A humanoid's arm hangs on two servos: one in the trunk pitches the shoulder, and one at the top of the arm rolls it outward. I need the link between them, one for each side, two a year.

Datum is the centre of the pitch servo's horn face; the pitch axis points outward. The horn has four M3 threads on a 14 mm circle and carries the link alone. The roll axis runs fore and aft. On it, the roll servo's horn face is 26 mm ahead of the pitch axis, with the same four threads, and the flange face of a 3 x 8 x 4 mm idler bearing is 28.1 mm behind.

You may place the roll axis up to 32 mm outward and up to 25 mm above the datum, but keep the overhang short. The arm rolls from hanging to 130 degrees outward, and the upper corners of its servo holder sweep 23.8 mm round the roll axis on the trunk side. Either servo can stall at 0.9 N m.

The overhang loads the pitch servo's own bearing, so the sweep decides the size. A straight fork needs 23.8 mm for the corner, 2.4 mm for the horn's screw heads and 2 mm of web: 28.2 mm. At a reach of 28.5 mm that would leave only 0.3 mm.

I keep the 28.5 mm and set the web 20.5 mm below the roll axis. The heads then begin 10.7 mm below the axis, where the corner reaches at most 21.3 mm inward, and 2.8 mm stays free. The legs leave the web square and climb at 45 degrees to the pivot.

It is 2 mm 5052 aluminium, laser cut with two folds, 56 mm across. At stall the web twists at 3 x 900 / (21.8 x 2²) = 31 MPa beside its side holes.

Both legs are alike, with 8 mm reamed bores that seat the bearing or pass the horn's centre screw. Given a half turn about the vertical, the same piece fits the other shoulder.

The model, in OpenSCAD:

```openscad
/* Oblique U. The origin is on the roll axis, midway between the legs: x points to the trunk, y down, z along the roll axis.
The brief's datum, the centre of the pitch servo's horn face, is at (28.5, 20.5, 0). */

$fn = 96;
eps = 0.01;

T = 2;  // sheet
BEND_R = 2;  // inside bend radius
BEND = T + BEND_R;  // outer face to the start of a bend
WIDTH = 25;
BORE = 8;
BOLT_CIRCLE = 14;
BOLT_HOLE = 3.2;
U_SPAN = 56;
LEG_HOLE = 18;
WEB_HOLE = 18.3;
OBLIQUE_OUT = 28.5;
OBLIQUE_DROP = 20.5;
OBLIQUE_R = 20;
SEAT = 8;  // reamed H7: the bearing slips in, and its screw and flange locate it

// The pattern of a 25T disc horn: the bore and the four screw places round it.
module pattern(turn = 0, bore = BORE) {
    circle(d = bore);
    for (a = [0:90:270])
        rotate(turn + a) translate([BOLT_CIRCLE / 2, 0]) circle(d = BOLT_HOLE);
}

// The shoulder fork's leg: it leaves the web square and climbs at 45 degrees to the pivot.
module oblique_leg() {
    r = WIDTH / 2;
    upper = OBLIQUE_DROP - WIDTH / 2;
    lower = OBLIQUE_DROP + WIDTH / 2;
    root = OBLIQUE_OUT - BEND;
    touch = atan2(upper, root) - acos(r / norm([root, upper]));
    knee = [lower - r * sqrt(2), lower];
    knee_centre = knee + OBLIQUE_R * [tan(22.5), -1];

    polygon(concat(
        [
            r * [cos(touch), sin(touch)],
            [root, upper],
            [OBLIQUE_OUT + eps, upper],
            [OBLIQUE_OUT + eps, lower]
        ],
        [for (i = [0:12]) let (a = 90 + 45 * i / 12) knee_centre + OBLIQUE_R * [cos(a), sin(a)]],
        [r / sqrt(2) * [-1, 1]]
    ));
    circle(r);
}

module oblique_holes() {
    pattern(turn = 45, bore = SEAT);
    rotate(45) translate([LEG_HOLE, 0]) circle(d = BOLT_HOLE);
}

module web_holes() {
    pattern();
    for (x = [-WEB_HOLE, WEB_HOLE])
        translate([x, 0]) circle(d = BOLT_HOLE);
}

// A rounded rectangle whose right side is at x = right.
module rounded(right, span, r) {
    length = 2 * (OBLIQUE_OUT + WIDTH);
    translate([right - length / 2, 0])
        offset(r = r) square([length - 2 * r, span - 2 * r], center = true);
}

module channel() {
    rotate([90, 0, 0])
        linear_extrude(2 * U_SPAN, center = true)
            difference() {
                rounded(OBLIQUE_OUT, U_SPAN, BEND);
                rounded(OBLIQUE_OUT - T, U_SPAN - 2 * T, BEND_R);
            }
}

module bracket() {
    difference() {
        intersection() {
            channel();
            linear_extrude(2 * U_SPAN, center = true) oblique_leg();
        }
        // either pivot bore seats an F693 bearing
        linear_extrude(2 * U_SPAN, center = true) oblique_holes();
        translate([OBLIQUE_OUT + eps, OBLIQUE_DROP, 0])
            rotate([0, -90, 0])
                linear_extrude(T + 2 * eps) web_holes();
    }
}

bracket();
```
